In a theodolite's slow motion an M3 x 0.5 screw pulls or pushes a clamp along a plate. This post links the two. Heights are from the top of the plate, which is 3 mm thick. The screw's axis runs parallel to the plate at +7.5. The clamp lies under the plate: its top is at −3.1, its underside at −6.0, and it has a 4 mm hole. Between them is a slot in the plate, 6.2 mm wide and 16.5 mm long, whose ends must stop the post after 11 mm of travel. The clamp swings by about 2 degrees each way as it moves, so the post must be able to turn in it, but without shake. The screw exerts up to 7 N either way, and no lost motion may be felt when it is reversed. 80 a year, half of them in a wider opening.

Play could enter at two places, the thread and the seat on the clamp, and each gets its own cure.

The post is turned from C360 brass. Its head is an 8 mm ball, threaded M3 through the middle. A 0.4 mm slit along the screw's axis divides ball and neck, and an M1.6 countersunk screw across the neck at +3.4 draws the halves together until the thread has no slack. The slit stops at −0.5, which leaves solid metal above the blind hole in the shank.

Below, a 5.46 mm shoulder passes through the slot and sits on the clamp; in 16.5 mm of slot it travels 11 mm. The 3.96 mm shank ends 0.45 mm below the clamp, where an M2.5 screw and washer press a disc spring to that height, for 70 N. The post can swivel but not rock: 7 N at 10.6 mm is 74 N mm, and the spring resists 70 × 2.73 = 191. The 8 mm collar floats 0.15 mm over the plate.

The part in OpenSCAD (millimetres):

```openscad
// Nut post. It is seated on its clamp and floats over the plate. Its ball is split, and a screw pinches the play out of the thread.

$fn = 96;
eps = 0.01;

PLAY = 0.04;  // running and sliding fits, off the shaft
PLATE = 3;
PITCH = 0.45;  // ISO metric, M2.5
CLEAR = 1.8;  // ISO 273, M1.6
CONE = 1;  // ISO 2009: height of the M1.6 head, whose countersink is to ISO 15065
SUNK = 0.2;
FITTED = 0.45;  // post spring, 70 N
POST_DEEP = 3.2;
FLOAT = 0.3;  // between a scale and the plate that passes over it
CLAMP_TAIL = 2.7;
SLIDE_TOP = FLOAT - 0.1;
POST_FLOAT = 0.15;
POST_D = 4;
POST_SHOULDER = 5.5;
SPLIT_W = 0.4;
SPLIT_Z = -0.5;
PINCH_Z = 3.4;
NECK_R = 2.4;
BALL_R = 4;
BALL_Z = 7.5;
TANGENT_D = 3;

// Points of an arc about c, from angle a to angle b.
function arc(c, r, a, b) =
    let (n = ceil($fn * abs(b - a) / 360))
    [for (i = [0:n]) let (t = a + (b - a) * i / n) c + r * [cos(t), sin(t)]];

// A blind thread, with the tapping hole that runs on below it.
module tapped(d, depth) {
    translate([0, 0, -eps]) cylinder(d = d, h = depth + eps);
    cylinder(d = d - PITCH, h = depth + 3 * PITCH);
}

// A ball post. A disc spring on its shank draws it onto its seat, so that it swivels without shake.
module make_post(shank, shoulder) {
    r = (POST_D - PLAY) / 2;
    difference() {
        rotate_extrude()
            polygon(concat(
                [[0, -shank], [r - 0.15, -shank], [r, 0.15 - shank], [r, shoulder[0][1]]],
                shoulder,
                arc([4, 2.6], 1.6, 270, 180),
                arc([0, BALL_Z], BALL_R, -acos(NECK_R / BALL_R), 90)
            ));
        // tangent
        translate([0, 0, BALL_Z])
            rotate([90, 0, 0])
                cylinder(d = TANGENT_D, h = 4 * BALL_R, center = true);
        translate([0, 0, -shank]) tapped(2.5, POST_DEEP);
    }
}

NUT_SHANK = PLATE + FLOAT + CLAMP_TAIL + FITTED;

r = (POST_SHOULDER - PLAY) / 2;
seat = SLIDE_TOP - FLOAT - PLATE;

module split() {
    translate([-SPLIT_W / 2, -1.5 * BALL_R, SPLIT_Z])
        cube([SPLIT_W, 3 * BALL_R, 2 * BALL_Z]);
}

module pinch() {
    translate([0, 0, PINCH_Z])
        rotate([0, 90, 0])
            cylinder(r = 0.8, h = 4 * BALL_R, center = true);
}

// clearance hole, countersink and the way in for the screw's head
clear = CLEAR / 2;
sink = 0.8 + CONE + SUNK;

module countersink() {
    translate([0, 0, PINCH_Z])
        rotate([0, 90, 0])
            rotate_extrude()
                polygon([
                    [0, 0], [0, 2 * NECK_R], [sink, 2 * NECK_R], [sink, NECK_R],
                    [clear, NECK_R - sink + clear], [clear, 0]
                ]);
}

difference() {
    make_post(NUT_SHANK, [[r, seat], [r, POST_FLOAT], [4, POST_FLOAT]]);
    split();
    pinch();
    countersink();
}
```
